This body section of a small snake robot holds a servo, two wheels and the links of the section behind. We need 80 a year. Datum: servo axis = z, forward = x, body centre = origin; mm.

- Servo: case 40.4 × 20, centred at x = -10.1. Ears rest at z = 27, with M3 screws on a 49.5 × 10 pattern. Its lead leaves at the case's front.
- Four M2.5 posts hang from z = 25.5 at x = 10 and -30, y = ±19.
- Links: flat against y = ±25.5, M3 at x = -26 and -16, z = 0. One, 12 wide, enters from outside over the rear edge.
- Axle: diameter 4, along y, at x = -18, z = -22.
- Floor: z = -32.
- Ahead of the axis, stay within a 32 radius of it. The section behind sweeps a 31.4 radius about a y-axis at x = -68.
- Idler link to the section ahead: 7 wide, at z = -25.5 to -23.5. It runs forward from the servo axis and swings about it, 60° to either side, between the walls and out past their front corners.
- Loads: 1.1 N m from the servo; 200 N up at one wheel in a drop.
- Dry rooms.

Everything mounts on three faces, so I fold one 1.5 mm 5052 blank into a channel: a deck for the servo and two walls for links and axle. Laser cutting places all holes, and two bends finish it.

The 40.7 × 20.3 window locates the servo case, with a notch for its lead. The front ear holes reach x = 16.25, past the deck's edge at 16, so a 20 mm wide tab carries the deck on to 21.15. The front wall corners lie 31.4 mm from the axis, inside the 32 mm limit.

A 12.4 mm notch in each wall's rear edge lets the 12 mm link through and stops it turning. The walls end 3 mm above the floor, with their free corners cut off. At the 4.2 mm axle holes, 200 / (4 × 1.5) = 33 MPa is harmless. The deck round the lead notch and front ear holes is the weak place, and the drop must be tested there.

CAD program (build123d, mm):

```python
"""Wheel frame."""

from build123d import *

SHEET = 1.5  # thickness, and inside radius of the bends
SEAM = 0.3  # corner radius of the link notches
CORNER = 1.5  # on free corners
M25_HOLE = 2.7
M3_HOLE = 3.2
SERVO_LENGTH, SERVO_WIDTH = 40.4, 20
SERVO_AXIS = 10.1  # from the front of the case
SERVO_MID = SERVO_AXIS - SERVO_LENGTH / 2
EAR_HOLES = [(SERVO_MID + x, y) for x in (-24.75, 24.75) for y in (-5, 5)]  # standard servo pattern, 49.5 x 10
HALF = 27  # centre line to the outside of deck and walls
INSIDE = HALF - SHEET
FRAME_FRONT, FRAME_REAR = 16, -36
WALL_EDGE = -29  # the walls' free edge
WALL_CHAMFER = 14
DECK_TAB, DECK_TAB_AT = (60.5, 20), SERVO_MID + 1  # the deck runs on under the servo's ears, further at the front, where the lead's notch weakens it
WINDOW_PLAY = 0.3  # the window locates and clocks the servo's case
WINDOW, WINDOW_CORNER = (SERVO_LENGTH + WINDOW_PLAY, SERVO_WIDTH + WINDOW_PLAY), 1
LEAD_NOTCH = (3, 5)  # lets the servo's lead through the window
LINK_NOTCH = (4, 12.4)  # clocks the drive link
WALL_HOLES = (-26, -16)
POST_GRID = (40, 38)
FRAME_MID = (FRAME_FRONT + FRAME_REAR) / 2
POSTS = [(FRAME_MID + i * POST_GRID[0] / 2, j * POST_GRID[1] / 2) for i in (-1, 1) for j in (-1, 1)]
AXLE_X = -18
AXLE_Z = -22
AXLE_HOLE = 4.2


def make_frame():
    with BuildPart() as frame:
        with BuildSketch(Plane.YZ.offset(FRAME_REAR)):  # the channel: deck and two walls
            with Locations((0, -HALF)):
                RectangleRounded(2 * HALF, 4 * HALF, 2 * SHEET)
                RectangleRounded(2 * INSIDE, 4 * HALF - 2 * SHEET, SHEET, mode=Mode.SUBTRACT)
        extrude(amount=FRAME_FRONT - FRAME_REAR)
        with BuildSketch(Plane.XZ) as wall:  # chamfered free corners clear the floor and the idler link
            Polygon((FRAME_REAR, HALF), (FRAME_REAR, WALL_EDGE + WALL_CHAMFER), (FRAME_REAR + WALL_CHAMFER, WALL_EDGE), (FRAME_FRONT - WALL_CHAMFER, WALL_EDGE),
                    (FRAME_FRONT, WALL_EDGE + WALL_CHAMFER), (FRAME_FRONT, HALF), align=None)
            fillet(wall.vertices().filter_by_position(Axis.Y, WALL_EDGE, 0), 4 * CORNER)
        extrude(amount=HALF, both=True, mode=Mode.INTERSECT)
        with BuildSketch(Plane.XY.offset(INSIDE)):
            with Locations((DECK_TAB_AT, 0)):
                RectangleRounded(*DECK_TAB, CORNER)
        extrude(amount=SHEET)
        with BuildSketch(Plane.XY.offset(INSIDE)):  # servo window, ear holes and post holes
            with Locations((SERVO_MID, 0)):
                RectangleRounded(*WINDOW, WINDOW_CORNER)
            with Locations((SERVO_MID + WINDOW[0] / 2, 0)):
                RectangleRounded(*LEAD_NOTCH, SHEET / 2)
            with Locations(*EAR_HOLES):
                Circle(M3_HOLE / 2)
            with Locations(*POSTS):
                Circle(M25_HOLE / 2)
        extrude(amount=SHEET, mode=Mode.SUBTRACT)
        for side in (-1, 1):
            with BuildSketch(Plane.XZ.offset(side * HALF)):  # each wall takes a link of the module behind
                with Locations((FRAME_REAR, 0)):
                    RectangleRounded(2 * LINK_NOTCH[0], LINK_NOTCH[1], SEAM)
                with Locations(*[(x, 0) for x in WALL_HOLES]):
                    Circle(M3_HOLE / 2)
            extrude(amount=-side * SHEET, mode=Mode.SUBTRACT)
    return frame.part


with BuildPart() as frame:
    add(make_frame())
    with BuildSketch(Plane.XZ):  # seats of the axle
        with Locations((AXLE_X, AXLE_Z)):
            Circle(AXLE_HOLE / 2)
    extrude(amount=HALF, both=True, mode=Mode.SUBTRACT)

result = frame.part
```
